Some users need to hook a control wire to their servo in any of four directions. For them a loose lever goes into each bag.

- It offers a wire hole in four directions, 90° apart, each 6.2 mm from the axis, for wire up to 0.9 mm thick.
- It pushes by hand onto a shaft with a 20-tooth serration, 3.9 mm over the teeth, 3.55 mm at the roots and 2.8 mm long.
- A 1.7 mm screw with a 3.1 mm head, driven into the shaft's end, secures it.
- A fixed housing ends 3.1 mm below the shaft's top; the lever must not rub on it.
- The servo stalls at 0.069 N m, and one wire may take all of it.
- Outdoor use in damp air; 100,000 a year.

If one wire takes the whole stall, it pulls with 0.069 / 0.0062 = 11 N. The arm then bends most at the hub, 3.9 mm further in. At 3.0 mm wide and 1.0 mm thick it sees 11 x 3.9 / 1.5 = 29 MPa, and damp PA6 bears 45. So four plain arms of equal width are enough, without ribs.

They reach 8.2 mm from the axis, which leaves 1.5 mm of material outside each 1.0 mm hole.

The piece is moulded, with the serration formed by a core pin. The socket is 0.03 mm tighter than the shaft, so a hand can push it on and it stays without rattle. It is 2.5 mm deep, which stops the 5.5 mm hub 0.6 mm above the housing. The hub narrows downward by 0.6° for release from the mould. The arms are flush with its top, and a 1.8 mm hole lets the screw through.

The part in build123d (millimetres):

```python
"""Cross horn."""

from math import cos, pi, radians, sin
from build123d import *

DRAFT = 0.6
LEAD_IN = 0.1
SPLINE_D = 3.9
SPLINE_ROOT_D = 3.55
SPLINE_TEETH = 20
HUB_D, HUB_H, SOCKET_DEPTH = 5.5, 3.6, 2.5
SPLINE_GRIP = 0.03  # a finger's push fit
ARM_W, ARM_T, LINK_HOLE_D = 3.0, 1.0, 1.0
HORN_HOLE_D = 1.8
CROSS_ARM, CROSS_HOLES = 8.2, (6.2,)


def prism(sketch, z0, z1, draft=0, mode=Mode.ADD):
    """Extrudes a sketch from z0 to z1; with draft it narrows on the way."""
    extrude(Plane.XY.offset(z0) * sketch, amount=z1 - z0, taper=draft, mode=mode)


def discs(d, places=((0, 0),)):
    with BuildSketch() as sketch:
        with Locations(*places):
            Circle(d / 2)
    return sketch.sketch


def mouths(d, places, z, way, size=LEAD_IN):
    """Lead-in chamfers of holes that start at z and run up (way 1) or down (-1)."""
    with Locations(*[Location((x, y, z), (90 - 90 * way, 0, 0)) for x, y in places]):
        Cone(d / 2 + size, d / 2 - size, 2 * size, align=(Align.CENTER, Align.CENTER, Align.MIN), mode=Mode.SUBTRACT)


def polar(r, angle):
    return (r * cos(angle), r * sin(angle))


def serration(tip_d, root_d, teeth, aim=0):
    step = 2 * pi / teeth
    tooth = [(root_d, -0.4), (tip_d, -0.1), (tip_d, 0.1), (root_d, 0.4)]
    return Face(Wire.make_polygon([polar(d / 2, radians(aim) + (k + a) * step) for k in range(teeth) for d, a in tooth]))


def spline(aim=0, grip=0):
    return serration(SPLINE_D - grip, SPLINE_ROOT_D - grip, SPLINE_TEETH, aim)


arms = 4
reach = CROSS_ARM
holes = CROSS_HOLES
root_w = ARM_W

tip = reach - ARM_W / 2
with BuildPart() as part:
    with BuildSketch(Plane.XY.offset(HUB_H - ARM_T)):
        with PolarLocations(0, arms):
            Polygon((0, -root_w / 2), (tip, -ARM_W / 2), (tip, ARM_W / 2), (0, root_w / 2), align=None)
        with PolarLocations(tip, arms):
            Circle(ARM_W / 2)
        for r in holes:
            with PolarLocations(r, arms):
                Circle(LINK_HOLE_D / 2, mode=Mode.SUBTRACT)
    extrude(amount=ARM_T)
    prism(discs(HUB_D), HUB_H, HUB_H - ARM_T)
    prism(discs(HUB_D), HUB_H - ARM_T, 0, DRAFT)
    prism(spline(grip=SPLINE_GRIP), 0, SOCKET_DEPTH, mode=Mode.SUBTRACT)
    mouths(SPLINE_D - LEAD_IN / 2, [(0, 0)], 0, 1)
    prism(discs(HORN_HOLE_D), 0, HUB_H, mode=Mode.SUBTRACT)

result = part.part
```
